The eyepiece of a nitrogen-filled telescope moves in this fixed collar at the rear of the housing. All positions are from the housing's rear face, rearward positive. The housing has a 33 × 0.5 internal thread up to -2.7, then a 33.3 mm seal bore with a lead-in over the last 1 mm. An O-ring of 31.5 mm bore and 1 mm cord seals there. Thread lock on the 33 mm thread holds the collar, so that an eyepiece turned hard against its rear stop does not unscrew it. The housing's rear edge is 35.6 mm in diameter. The eyepiece barrel has a 28 × 0.75 external thread from -8.5 to 0 and a 29.9 mm land behind it. The land carries an O-ring with 1.5 mm cord in a 27.4 mm groove, centred at 3.1. It moves 1.5 mm each way, and the collar must stop it: at mid-travel a stop ring faces it at -8.5 and the grip at 8.0. The barrel is turned by fingers in rain and cold. Quantity: 1,500 a year.

Travel sets the length: the collar ends at -8.5 + 1.5 = -7.0 and at 8.0 - 1.5 = 6.5 mm, so both stops act after 1.5 mm.

The inner thread, 28 × 0.75, runs from -7.0 to -1.5. The barrel's thread covers at least 5 mm of it at either end of travel, so the eyepiece hardly gets looser as it moves out. Behind it a 30 mm bore leaves the barrel's 1.5 mm cord 1.3 mm, a 13% squeeze: enough to seal and drag, yet easy to turn. The bore opens to 31 mm at the rear to lead the ring in.

Outside, a 31.7 mm groove gives the fixed seal a 20% squeeze. Its floor is the thinnest wall, 0.85 mm. The 35 mm flange seats on the housing inside its edge.

It is turned from 6061-T6 and black anodised.

The model, in FreeCAD:

```python
"""Diopter collar."""

import FreeCAD as App
import Part
from FreeCAD import Vector

SEAL_GAP = 1.6
SEAL_LEAD = 1
REAR_THREAD_D = 33
REAR_GLAND = REAR_THREAD_D + 0.3
COLLAR_D = 35
COLLAR_L = 6.5
COLLAR_BORE = 30
# Grooves: diameter, low end, high end
COLLAR_SEAL = (REAR_GLAND - SEAL_GAP, -2.4, -SEAL_LEAD)
COLLAR_THREAD_D = REAR_THREAD_D
COLLAR_THREAD_LO = -7
COLLAR_NUT_D = 28
COLLAR_NUT_LO = COLLAR_THREAD_LO
COLLAR_NUT_HI = -1.5
COLLAR_LINE = (COLLAR_D - 0.8, 1.4, 2)
COLLAR_OUT = [(COLLAR_THREAD_D - 0.8, COLLAR_THREAD_LO), (COLLAR_THREAD_D, COLLAR_THREAD_LO + 0.4), (COLLAR_THREAD_D, 0), (COLLAR_D, 0),
              (COLLAR_D, COLLAR_L - 0.3), (COLLAR_D - 0.6, COLLAR_L)]
COLLAR_IN = [(COLLAR_NUT_D, COLLAR_NUT_LO), (COLLAR_NUT_D, COLLAR_NUT_HI), (COLLAR_BORE, COLLAR_NUT_HI), (COLLAR_BORE, COLLAR_L - 1.3), (COLLAR_BORE + 1, COLLAR_L)]

points = [Vector(d / 2, 0, z) for d, z in [*COLLAR_OUT, *reversed(COLLAR_IN)]]
profile = Part.Face(Part.makePolygon(points + [points[0]]))
collar = profile.revolve(Vector(0, 0, 0), Vector(0, 0, 1), 360)

for d, lo, hi in (COLLAR_SEAL, COLLAR_LINE):
    base = Vector(0, 0, lo)
    ring = Part.makeCylinder(COLLAR_D / 2 + 1, hi - lo, base).cut(
        Part.makeCylinder(d / 2, hi - lo, base)
    )
    collar = collar.cut(ring)

result = collar
Part.show(result)
```
